- One half of the shell round a robot's forearm, between elbow and fork. It turns with the forearm, ±200°.
- Datum: the elbow axis on the forearm axis; z negative toward the wrist, mm. This half lies on +y.
- Upper neighbour: a fixed collar of radius 70 that ends at z -158.6.
- Lower neighbour: the fork's covers, which begin just below z -268 at radius 77.5.
- Fastening faces on the fork at x ±67, leaning in 1.2° with y. Each has M4 tapped holes at y 12, z -243 and -259.
- Inside: a flange of radius 65 from z -218 to -226, and a fork ring of radius 65.5 below it.
- The upper arm passes 97 from the forearm axis.
- It must come off with the cables in place.
- Yearly need: 400. Indoor use.

The neighbours differ in radius, so the shell starts at 70 and flares to 77.5 between z -220 and -233. With a 2.5 mm wall it clears the inner flange by 2.5 mm. Its upper end leans for draft, from z -160.2 at the split to -159.5 at the front, and stays at least 0.9 mm from the fixed collar. At its largest radius it stays 19.5 mm from the upper arm.

It is a half shell, moulded in PC-ABS V0 and drawn along y, so it comes off without disturbing the cables.

Each side has a recess whose floor lies on the fork's face. The M4 heads end near x 74, inside the shell's outline, and cannot catch on anything as the forearm turns. The four 4.5 mm holes run across the mould's opening direction, so they are drilled afterwards.

The front has a low hump out to radius 77.1, and below it a 30 x 12 mm recess, 1.5 mm deep.

CAD program (build123d, mm):

```python
"""Humped collar."""

import math
from collections import namedtuple
from build123d import *

COVER_WALL = 2.5
STOCK = 2
DRAFT = 1.2  # unmachined faces lean from the parting
LEAN = math.tan(math.radians(DRAFT))
PITCH = {3: 0.5, 4: 0.7, 5: 0.8, 6: 1, 10: 1.5, 12: 1}
CLEAR, COVER_CLEAR = {3: 3.4, 4: 4.5, 5: 5.5}, {3: 3.6, 4: 4.8}  # ISO 273 medium, and coarse for moulded holes
NECK_R = 70
J4_SEAM, COLLAR_R, FLARE_Z, COLLAR_X = -159, 77.5, (-233, -220), 67
FORK_ROOT = -268
WINDOW, WINDOW_Z, WINDOW_Y = (30, 12), -258, 69  # width and height of the recess in the front, and its middle; WINDOW_Y serves only a collar without the hump
WAY = {"+X": (1, 0, 0), "-X": (-1, 0, 0), "+Y": (0, 1, 0), "-Y": (0, -1, 0), "+Z": (0, 0, 1), "-Z": (0, 0, -1)}


def point(axis, level, a, b):
    """The point at that level of an axis; a and b are the other two coordinates, in the order x, y, z."""
    return Vector({"X": (level, a, b), "Y": (a, level, b), "Z": (a, b, level)}[axis[-1]])


def polar(r, degrees):
    return r * math.cos(math.radians(degrees)), r * math.sin(math.radians(degrees))


def spot(side, level, a=0, b=0, out=0):
    """A place on a face that looks toward side; its x points out degrees from a toward b."""
    return Plane(point(side, level, a, b), point(side, 0, *polar(1, out)), WAY[side])


def shifted(plane, x=0, y=0, z=0):
    return Plane(plane.from_local_coords((x, y, z)), plane.x_dir, plane.z_dir)


def rounded(corners):
    """Each of the corners (a, b) or (a, b, radius) of a loop as its point, or as three points of its arc."""
    runs = []
    for before, here, after in zip([corners[-1], *corners], corners, [*corners[1:], corners[0]]):
        p, r = Vector(*here[:2]), here[2] if len(here) > 2 else 0
        u, v = (Vector(*before[:2]) - p).normalized(), (Vector(*after[:2]) - p).normalized()
        half = math.acos(u.dot(v)) / 2
        runs.append([p + u * (r / math.tan(half)), p + (u + v).normalized() * (r / math.sin(half) - r), p + v * (r / math.tan(half))] if r else [p])
    return runs


def outline(corners, place):
    """A closed wire through corners; place(a, b) gives each point in space."""
    runs = [[place(q.X, q.Y) for q in run] for run in rounded(corners)]
    edges = []
    for run, following in zip(runs, [*runs[1:], runs[0]]):
        if len(run) == 3:
            edges.append(Edge.make_three_point_arc(*run))
        if (run[-1] - following[0]).length > 1e-5:
            edges.append(Edge.make_line(run[-1], following[0]))
    return Wire(edges)


def level_of(axis, level):
    return lambda a, b: point(axis, level, a, b)


def on(plane, z=0):
    return lambda a, b: plane.from_local_coords((a, b, z))


def oblong(a0, a1, b0, b1, r=0):
    return [(a0, b0, r), (a1, b0, r), (a1, b1, r), (a0, b1, r)]


def prism(axis, low, high, corners):
    return Solid.extrude(Face(outline(corners, level_of(axis, low))), point(axis, high - low, 0, 0))


def taper(axis, *levels):
    """A ruled solid through outlines (level, corners)."""
    return Solid.make_loft([outline(corners, level_of(axis, level)) for level, corners in levels], ruled=True)


def rod(plane, d, z0, z1, d1=None):
    base = shifted(plane, z=z0)
    return Solid.make_cone(d / 2, d1 / 2, z1 - z0, base) if d1 else Solid.make_cylinder(d / 2, z1 - z0, base)


def spun(plane, corners):
    """Corners (r, height) revolved about the plane's normal."""
    return Solid.revolve(Face(outline(corners, lambda r, h: plane.from_local_coords((r, 0, h)))), 360, Axis(plane.origin, plane.z_dir))


def joined(first, *others):
    return Compound(first.fuse(*others).solids()) if others else first


def less(first, *others):
    return Compound(first.cut(*others).solids())


def common(first, second):
    return Compound((first & second).solids())


def pad(plane, w, h, r, depth):
    """A raised pad that ends on the plane, with draft all round."""
    grow = depth * 2 * LEAN
    return Solid.make_loft([outline(oblong(-w / 2 - g, w / 2 + g, -h / 2 - g, h / 2 + g, r + g), on(plane, z)) for z, g in ((-depth, grow), (0, 0))], ruled=True)


def sketch(corners, plane=Plane.XY):
    return Face(outline(corners, on(plane)))


Seat = namedtuple("Seat", "spot d high cored stock fit", defaults=(0, STOCK, False))  # round, with its floor on the spot; cored: the hole that is there, or, if negative, a spigot that stays; fit: where its lead-in lies
Flat = namedtuple("Flat", "spot w h high r stock", defaults=(10, STOCK))
Spots = namedtuple("Spots", "spots d high")  # spot faces and counterbores, with their floor on the spots
Drilled = namedtuple("Drilled", "spots d depth reamed sink", defaults=(False, 0))


def tap_drill(holes):
    """Diameter and depth of the drilled hole, and how deep the tap goes."""
    pitch = PITCH[holes.d]
    full = holes.depth + 2 * pitch * holes.through
    return round(holes.d - pitch + 0.01, 1), full + (1.5 if holes.through else 3) * pitch, full


def machine(features):
    """Cuts the features from the part that is being built."""
    for f in features:
        if isinstance(f, Seat):
            tools = [rod(f.spot, f.d, 0, f.high)]
            if f.cored < 0:
                tools = [less(tools[0], rod(f.spot, -f.cored, -1, f.high + 1))]
            if f.fit:
                tools = [spun(f.spot, [(0, 0), (f.d / 2, 0), (f.d / 2, f.fit - 0.5), (f.d / 2 + 0.5, f.fit), (f.d / 2 + 0.5, f.high), (0, f.high)])]
        elif isinstance(f, Flat):
            tools = [Solid.extrude(sketch(oblong(-f.w / 2, f.w / 2, -f.h / 2, f.h / 2, f.r), f.spot), f.spot.z_dir * f.high)]
        elif isinstance(f, Spots):
            tools = [rod(s, f.d, 0, f.high) for s in f.spots]
        elif isinstance(f, Drilled):
            mouth = [(f.d / 2, (f.d - f.sink) / 2), (f.sink / 2, 0), (f.sink / 2, 1)] if f.sink else [(f.d / 2, 1)]
            tools = [spun(s, [(0, -f.depth), (f.d / 2, -f.depth), *mouth, (0, 1)]) for s in f.spots]
        else:
            core, deep, full = tap_drill(f)
            tools = [spun(s, [(0, -deep), (core / 2, -deep), (core / 2, -full), (f.d / 2, -full), (f.d / 2, 1), (0, 1)]) for s in f.spots]
        add(tools, mode=Mode.SUBTRACT, clean=False)


Cover = namedtuple("Cover", "pull skin room region spots screw closed", defaults=((), 4, ()))
POCKET_D, POCKET_DEEP, BOSS_WALL = {3: 8.5, 4: 12}, 110, 1.8


def pocket(place, d, z0, opens):
    """A drafted pocket from height z0 upward, round, or open toward the spot's x."""
    grow = POCKET_DEEP * LEAN
    if not opens:
        return rod(place, d, z0, z0 + POCKET_DEEP, d + 2 * grow)
    slot = lambda r: [(-r, -r, r), (40, -r), (40, r), (-r, r, r)]
    return Solid.make_loft([outline(slot(d / 2), on(place, z0)), outline(slot(d / 2 + grow), on(place, z0 + POCKET_DEEP))], ruled=True)


def cover_outside(cover):
    pockets = [pocket(s, POCKET_D[cover.screw], COVER_WALL, k not in cover.closed) for k, s in enumerate(cover.spots)]
    holes = [rod(s, COVER_CLEAR[cover.screw], 0, COVER_WALL + 1) for s in cover.spots]
    return less(less(cover.skin, *pockets), *holes) if pockets else cover.skin


def cover_inside(cover):
    bosses = [pocket(s, POCKET_D[cover.screw] + 2 * BOSS_WALL, 0, k not in cover.closed) for k, s in enumerate(cover.spots)]
    return less(cover.room, *bosses) if bosses else cover.room


def tab_faces(x):
    """The four leaning faces that the collar halves are screwed to: for the +y half, then for the -y half."""
    return [Plane((s * x, 0, 0), (-s * LEAN, t, 0), (s, t * LEAN, 0)) for t in (1, -1) for s in (1, -1)]


def tab_spots(x, places):
    return [Plane(face.origin + face.x_dir * y + Vector(0, 0, z), face.x_dir, face.z_dir) for face in tab_faces(x) for y, z in places]


LOWER_TABS = tab_spots(COLLAR_X, [(12, -243), (12, -259)])


def collar_region(top, bottom):
    return prism("X", -150, 150, [(0.3, top - 80 * 0.01), (0.3, bottom + 80 * 0.01), (130, bottom - 50 * 0.01), (130, top + 50 * 0.01)])


def lower_collar(bump):
    top, bottom = J4_SEAM - 0.4, FORK_ROOT + 0.4

    def shape(i):
        body = spun(Plane.XY, [(0, top + 10), (NECK_R - i, top + 10), (NECK_R - i, FLARE_Z[1] - i / 3, 4 + i), (COLLAR_R - i, FLARE_Z[0] - i / 3, 6 - i), (COLLAR_R - i, bottom - 10), (0, bottom - 10)])
        hump = taper("Y", (52, oblong(i - 44, 44 - i, FLARE_Z[0] - 12, -168 - i, 30 - i)), (COLLAR_R - 1 - i, oblong(i / 2 - 22, 22 - i / 2, FLARE_Z[0] - 8, -190 - i / 2, 14 - i / 2)))
        return joined(body, common(hump, rod(Plane.XY, 2 * (COLLAR_R - 0.4 - i), bottom, top))) if bump else body

    def recess(s, i):
        floor = lambda y: s * (COLLAR_X + COVER_WALL - i - y * LEAN)
        return taper("Y", *((y, oblong(floor(y), s * 100, FORK_ROOT + 3.5 - i - y * LEAN, FLARE_Z[0] - 3 + i + y * LEAN)) for y in (3.5 - 3 * i, 50)))
    sunk = lambda y, grow=0: pad(spot("-Y", y, 0, WINDOW_Z), WINDOW[0] + 4 * grow, WINDOW[1] + 4 * grow, 2 + grow, 10)
    outside, inside = (sunk(COLLAR_R - 1.5), sunk(COLLAR_R - 3.7, 1)) if bump else (sunk(WINDOW_Y + 1), sunk(WINDOW_Y + 1))
    skin = less(shape(0), recess(1, 0), recess(-1, 0), outside)
    return Cover("+Y", skin, less(shape(COVER_WALL), recess(1, COVER_WALL), recess(-1, COVER_WALL), inside), collar_region(top, bottom))


def collar_holes(spots):
    return [Drilled([shifted(s, z=COVER_WALL) for s in spots[:4]], CLEAR[4], COVER_WALL + 0.5)]


cover = lower_collar(True)
features = collar_holes(LOWER_TABS)

with BuildPart() as part:
    add(cover_outside(cover))
    add(cover_inside(cover), mode=Mode.SUBTRACT, clean=False)
    add(cover.region, mode=Mode.INTERSECT, clean=False)
    machine(features)

result = part.part
```
